Cyclists trim their cable with this part by hand, in gloves and rain, and the setting must not creep. It turns a hollow M6 stem but stays against the shifter's nose while the stem screws out by up to 5 mm: measured outwards from the nose's face, the stem is round up to 7 mm and a hexagon 7.5 mm across flats from 7 to 16 mm, and a coil spring of 7.5 mm outside diameter, seated against the hexagon's inner end, presses the part on the nose with 14 N, or 5 N when the stem is out. The nose has four radial notches, 0.5 mm deep with 45° sides, out to 5.1 mm from the axis; yearly need, 500,000.

The knob has to turn with the stem but not travel with it, so it slides on the stem's hexagon. The hexagonal bore is 7.65 mm across at its inner end and opens slightly outwards for the mould. At 14.5 mm long, the knob overlaps the hexagon by 7.5 mm when home and still by 2.5 mm when the stem is 5 mm out.

A web 1.4 mm thick closes the inner end round the stem, and the spring pushes on it from inside. Four ribs on its outer face, 0.5 mm high with 45° flanks, drop into the notches. They hold the setting and ride out when the fingers turn.

Six lugs, 14.4 mm across, give wet gloves a grip on the 10.6 mm body. The mould parts across the lugs, so it needs no slide. PA6 is tough and wears slowly at the ribs.

CAD program (FreeCAD, mm):

```python
"""Adjuster knob."""

from math import cos, radians, sin, sqrt, tan

import FreeCAD as App
import Part
from FreeCAD import Vector

KNOB_D, KNOB_L, NECK_D, NECK_L, LUG_R, LUG_AT, LUGS = 10.6, 14.5, 9.4, 1.4, 7.2, 8.3, 6
COLLAR_L = 3  # the knob steps down before its neck
NIB, CLICKS = 0.5, 4  # ribs on the knob's end drop into notches in the nose
STEM_D = 6
STEM_HEX = 7.5

ORIGIN, AXIS = Vector(0, 0, 0), Vector(0, 0, 1)


def lathe(profile):
    """A round piece from its (radius, z) outline."""
    points = [Vector(x, 0, z) for x, z in profile]
    return Part.Face(Part.makePolygon(points + points[:1])).revolve(ORIGIN, AXIS, 360)


def nibs(r0, r1):
    """The adjuster's click ribs, between two radii."""
    outline = [(-NIB - 0.3, 0), (-0.3, -NIB), (0.3, -NIB), (NIB + 0.3, 0)]
    points = [Vector(r0, y, z) for y, z in outline]
    nib = Part.Face(Part.makePolygon(points + points[:1])).extrude(Vector(r1 - r0, 0, 0))
    return [nib.rotated(ORIGIN, AXIS, 360 * k / CLICKS) for k in range(CLICKS)]


def round_corners(points, radius):
    """A closed wire through the points, with its corners rounded."""
    arcs = []
    for i, p in enumerate(points):
        a = (points[i - 1] - p).normalize()
        b = (points[(i + 1) % len(points)] - p).normalize()
        half = a.getAngle(b) / 2
        setback = radius / tan(half)
        middle = (a + b).normalize() * (radius / sin(half) - radius)
        arcs.append(Part.Arc(p + a * setback, p + middle, p + b * setback))
    edges = []
    for i, arc in enumerate(arcs):
        edges.append(Part.LineSegment(arcs[i - 1].EndPoint, arc.StartPoint).toShape())
        edges.append(arc.toShape())
    return Part.Wire(edges)


def hexagon(across, corner, z):
    size = across / sqrt(3)
    angles = [radians(60 * k) for k in range(6)]
    return round_corners([Vector(size * cos(a), size * sin(a), z) for a in angles], corner)


def rounded(wide, long, x):
    y, z = wide / 2, long / 2
    corners = [(-y, -z), (y, -z), (y, z), (-y, z)]
    return round_corners([Vector(x, v, LUG_AT + w) for v, w in corners], 0.6)


r, neck, bore = KNOB_D / 2, NECK_D / 2, STEM_D / 2 + 0.15
part = lathe([
    (bore, 0),
    (neck, 0),
    (neck, NECK_L - 0.6),
    (r - 0.3, NECK_L - 0.4),
    (r - 0.3, COLLAR_L),
    (r - 0.06, COLLAR_L),
    (r, LUG_AT),
    (r - 0.1, KNOB_L - 0.6),
    (r - 0.35, KNOB_L),
    (bore, KNOB_L),
])

lug = Part.makeLoft([rounded(3.8, 6.2, r - 0.6), rounded(2.8, 2.6, LUG_R)], True)
for k in range(LUGS):
    part = part.fuse(lug.rotated(ORIGIN, AXIS, 360 * k / LUGS))

# the hexagonal socket widens towards the knob's outer end
depth = KNOB_L - NECK_L
widening = depth * tan(radians(0.55))
socket = Part.makeLoft(
    [
        hexagon(STEM_HEX + 0.15, 0.4, NECK_L),
        hexagon(STEM_HEX + 0.15 + 2 * widening, 0.4 + widening, KNOB_L),
    ],
    True,
    True,
)
part = part.cut(socket)

for nib in nibs(bore + 0.2, neck - 0.1):
    part = part.fuse(nib)

result = part
Part.show(result)
```
